Two upright plates, one on each side of a sprung column, join a vehicle's rocking drive frame to the column's pivot. Design that plate; we need 400 a year.

Datum: the axle's middle, x along the axle, z up. The frame's two end plates have their inner faces at x ±100. They are 8 mm thick and have slots of 30.2 × 8.2 at axle height. A 16 mm pivot pin passes at z 31. The column's thrust faces are 22 mm from the axle's line, and the plate starts at 22.5.

Above is a fixed steel plate, at z 71 with the vehicle at rest. The frame rises by 22 towards it, and rocks 3 degrees about the pin.

Loads at the pin: 1,150 N down at full rise, and 700 N square to the plate when towing. An M8 screw at x 88, z -17 pushes a gearmotor against 880 N of chain pull.

The load square to the plate sets its thickness. If one plate takes all 700 N at mid-span, 700 × 200 / 4 = 35 N m acts on the 57 mm of height that the pivot hole leaves. At 8 mm that is 58 MPa; at 4 mm it would be 230, close to the yield stress of S235. The downward load, along the plate, gives less than 20 MPa.

The top is 47 above the axle. At full rise and full rocking its corners, at x ±24, reach z 70.23 and stay 0.77 mm below the fixed plate, the tightest place here. The upper edges slope down to 26 at the ends, because square corners would strike when the frame rocks.

Tabs of 30 × 8 mm fit the end plates' slots for welding. The M8 thread has 8 mm of length. The plate is laser-cut, and both pivot holes are reamed in line after welding, so that the pin runs true.

The part in CadQuery (millimetres):

```python
"""Cheek: x along the axle, y up (the brief's z), z through the thickness.

The origin is at the axle's height, in the middle of the thickness. AXLE_Z, PIVOT_Z and the second figure of JACK_AT are heights above the ground.
"""

import cadquery as cq

PLATE_T = 8
WHEEL_D = 150
AXLE_Z = WHEEL_D / 2
MOTOR_X = 100
JACK_AT = (88, 58)
PIVOT_Z = 106
PIVOT_D = 16
CHEEK_TAB = 30


def mirrored(half):
    """An outline from its half at +x."""
    return half + [(-x, y) for x, y in reversed(half)]


rise, tab = PIVOT_Z - AXLE_Z, CHEEK_TAB / 2
result = (
    cq.Workplane("XY")
    .polyline(mirrored([(MOTOR_X, -26), (MOTOR_X, -tab), (MOTOR_X + PLATE_T, -tab), (MOTOR_X + PLATE_T, tab), (MOTOR_X, tab), (MOTOR_X, 26), (24, rise + 16)]))
    .close()
    .moveTo(0, rise)
    .circle(PIVOT_D / 2)
    .moveTo(JACK_AT[0], JACK_AT[1] - AXLE_Z)
    .circle(8 / 2)
    .extrude(PLATE_T / 2, both=True)
)
```
